A small pushing robot needs grip on smooth indoor boards, from a tyre that can be changed by hand and isn't knocked off.

It goes on a rigid rim from the inboard side. Depths are from the rim's outer face, in mm:
- Rim 64 outside, 60 inside, 5 wide.
- Fifty flutes across its face, radius 1.25, 0.5 deep, filled where the bead crosses them.
- A bead round it, 1 high: it rises from the flutes' floor at depth 1.4 to a crest at 2.6 to 3, and falls to that floor at 4.8.

The axle runs about 35 above the floor. The robot's side is at depth 17, so there is room inboard.

Worst cases: 0.15 N m from a stalled drive, and 20 N on the tread, radially or sideways. Our printers can't run rubbery filament, and tooling has to stay simple, for 120 tyres a year.

With rubbery filament ruled out, silicone pressed in a two-plate mould is the simple way to a soft tread. The mould parts at the tread's edge, and the tyre stretches off the core in spite of its inner groove.

The tread is 70 mm across as moulded and grows about 0.6 mm a side on the rim. The gripping band is 0.7 mm a side under the rim's size, a stretch of 2.2 %. Fifty nubs sit in the flutes beside the bead; at stall they share 0.15 N m / 32 mm = 4.7 N.

A 1 mm lip, with a 58 mm bore, lies against the rim's inboard face and stops the tyre from moving outboard. The groove closes over the bead and stops it from moving inboard. To pass the crest, the nubs' tips must stretch from 61.6 to 66 mm, about 7 %, which hands can do. A 45° lead-in at the open edge starts it on the rim. Holding against 20 N from the side is to be tested.

The part in build123d (millimetres):

```python
"""Tyre. The lip lies on z = 0; the rim stops on it."""

from build123d import *

RIM_D = 64
RIM_W = 5
FLUTES, FLUTE_R, FLUTE_DEPTH = 50, 1.25, 0.5
BEAD_H, BEAD_DEPTHS = 1, (1.4, 2.6, 3, 4.8)  # bead round the rim: its outer foot, crest and inner foot behind the outer face
TYRE_D, TYRE_EDGE = 70, 0.4  # the tread is drawn unstretched; on the rim it grows about 0.6 a side
TYRE_LIP_D, TYRE_LIP_T = 58, 1
TYRE_STRETCH = 0.7  # a side: the gripping band is 2.2 % under the rim's size
TYRE_MOUTH = 1.4  # depth of the 45 degree lead-in, from the rim's full size
TYRE_W = RIM_W + TYRE_LIP_T
ON_BASE = (Align.CENTER, Align.CENTER, Align.MIN)
UNDER_TOP = (Align.CENTER, Align.CENTER, Align.MAX)


def bead_outline(radius):
    """The rim's bead on that radius, as radius and depth: steep toward the outer face, a ramp toward the inner one."""
    foot, crest = radius - FLUTE_DEPTH, radius + BEAD_H
    return list(zip((foot, crest, crest, foot), BEAD_DEPTHS))


band = RIM_D / 2 - TYRE_STRETCH
# moulded in silicone, since the shop prints no TPU
with BuildPart() as tyre:
    Cylinder(TYRE_D / 2, TYRE_W, align=ON_BASE)
    chamfer(tyre.edges().filter_by(GeomType.CIRCLE), TYRE_EDGE)
    Hole(TYRE_LIP_D / 2)
    with Locations((0, 0, TYRE_W)):
        Cone(RIM_D / 2 - TYRE_MOUTH, RIM_D / 2, TYRE_MOUTH, align=UNDER_TOP, mode=Mode.SUBTRACT)
    # gripping band, with a nub for each of the rim's flutes
    with BuildSketch(Plane.XY.offset(TYRE_LIP_T)):
        Circle(band)
        with PolarLocations(band + FLUTE_R - FLUTE_DEPTH, FLUTES):
            Circle(FLUTE_R, mode=Mode.SUBTRACT)
    extrude(amount=RIM_W, mode=Mode.SUBTRACT)
    # groove for the rim's bead
    with BuildSketch(Plane.XZ):
        Polygon(*[(radius, TYRE_W - depth) for radius, depth in bead_outline(band)], align=None)
    revolve(axis=Axis.Z, mode=Mode.SUBTRACT)

result = tyre.part
```
